We need the coupling between a small gear motor and the acetal pinion that turns the microscope's objectives. It must drive the pinion both ways, yet leave it free by about 10° each way from the middle, because a spring click does the final positioning. It must also stop the pinion from climbing off.

The motor's shaft is 3 mm in diameter with a flat 0.5 mm deep. Heights are from the lower face of the pinion's teeth. The shaft's flat runs from 0 to its end at 5 mm. The pinion has a 6.1 mm through bore and, in its top, a straight slot 6.5 mm wide and 17.5 mm long with round ends. The slot runs from 2.9 mm up to the pinion's upper face at 5 mm.

A stalled turret asks for 0.26 Nm at this shaft. Everything here runs dry, over open wafers. 100 a year.

A hub with a crossbar does all three jobs: it centres the pinion, drives it after some free travel, and holds it down. It is milled from C360 brass, which cuts cleanly at this size and runs dry against acetal.

The hub is 6 mm in diameter and 5 mm high, and the pinion turns on it with 0.1 mm of play. Its 3.05 mm bore is broached with a flat to match the shaft's. The flat takes the torque, and the 0.05 mm of play is room for adhesive.

The crossbar is 4.5 mm wide and 15.5 mm long, with round ends centred 5.5 mm out. In the 6.5 mm slot it has 1 mm on each side, so it turns by asin(1 / 5.5) = 10.5° before it drives. It is 2 mm thick and runs 0.1 mm above the slot's floor, which keeps the pinion down.

At a stall each end pushes with 260 / (2 x 5.5) = 24 N. Where the bar leaves the hub, that bends it with 24 x 2.5 / 6.75 mm³ = 9 MPa.

The model, in FreeCAD:

```python
"""Drive dog."""

import FreeCAD as App
import Part
from FreeCAD import Vector


def about(width, middle=0):
    return middle - width / 2, middle + width / 2


BOND = 0.05  # play of a seat that is glued
TURRET_GEAR_Z = (5, 10)
DOG_D = 6
DOG_W = 4.5
DOG_Z = 3
DOG_RUN = about(11)


def slot(width, run, span):
    """Round-ended slot along Y, from one centre to another, over a span of Z."""
    r = width / 2
    a, b = run
    z = span[0]
    edges = [
        Part.LineSegment(Vector(r, a, z), Vector(r, b, z)),
        Part.Arc(Vector(r, b, z), Vector(0, b + r, z), Vector(-r, b, z)),
        Part.LineSegment(Vector(-r, b, z), Vector(-r, a, z)),
        Part.Arc(Vector(-r, a, z), Vector(0, a - r, z), Vector(r, a, z)),
    ]
    wire = Part.Wire([edge.toShape() for edge in edges])
    return Part.Face(wire).extrude(Vector(0, 0, span[1] - span[0]))


def flatted_bore(d, height, depth=0.5):
    """For a shaft with a flat on +x."""
    bore = Part.makeCylinder(d / 2, height)
    return bore.cut(Part.makeBox(d, d, height, Vector(d / 2 - depth, -d / 2, 0)))


face = TURRET_GEAR_Z[1] - TURRET_GEAR_Z[0]
part = Part.makeCylinder(DOG_D / 2, face)
part = part.fuse(slot(DOG_W, DOG_RUN, (DOG_Z, face))).removeSplitter()
part = part.cut(flatted_bore(3 + BOND, face))

result = part
Part.show(result)
```
